Two screws hold a plastic-cased module on its heat sink, and plastic creeps under a screw head. Your part takes the clamp load instead; we need 200,000 a year.

Measure upward from the copper baseplate on which it stands. The case's plastic floor, moulded round the part, runs from 0.2 to 2.8 mm. Above that is an open well, 12.2 mm wide, for the screw's head and its 12 mm washer. The screw is M5 or M6 and clamps with 3 kN. The washer must land on your part and never on the floor.

The case has no other hold on the sink: pressure inside it and the pull of cables lift it with up to 113 N at each screw. Keep the stress in the plastic under 10 MPa. Temperatures reach about 100 °C.

The bush is a brass C260 tube, 8.4 mm outside and 6.3 mm inside, so an M6 screw passes. It is 3.1 mm high and ends 0.3 mm above the plastic floor, where the washer lands. The top ring, 8.0 mm across inside its chamfer, has 19.1 mm²: 3,000 / 19.1 = 157 MPa, which cold-worked brass bears.

A collar holds the case down. It is a hexagon, 10.4 mm across flats and 0.8 mm thick, in the middle of the floor, with 0.9 mm of plastic above and below. Its edge is 36 mm long, so 32 mm² of plastic works in shear, at 3.5 MPa. The flats also keep the bush from turning in the plastic.

With 200,000 to make, it is cold headed: a slug is upset, extruded both ways from the collar, and pierced. Nothing is undercut between the collar and either end. It is tumbled and nickelled.

CAD program (OpenSCAD, mm):

```openscad
// Bush. The mounting screw clamps it on the baseplate; its collar, buried in the well's floor, holds the housing down.

$fn = 96;

mount_d = 6.3;
base_t = 3;
floor_z = 5.8;
glue_gap = 0.2;
seat_z = base_t + glue_gap;
bush_d = 8.4;
bush_proud = 0.3;
bush_chamfer = 0.2;
collar_af = 10.4;
collar_t = 0.8;
bush_h = floor_z + bush_proud - base_t;
collar_z = (seat_z + floor_z - collar_t) / 2 - base_t;
eps = 0.01;

module body() {
    hull() {
        cylinder(d = bush_d, h = bush_h - bush_chamfer);
        cylinder(d = bush_d - 2 * bush_chamfer, h = bush_h);
    }
}

module collar() {
    translate([0, 0, collar_z])
        cylinder(r = collar_af / 2 / cos(30), h = collar_t, $fn = 6);
}

difference() {
    union() {
        body();
        collar();
    }
    translate([0, 0, -eps])
        cylinder(d = mount_d, h = bush_h + 2 * eps);
}
```
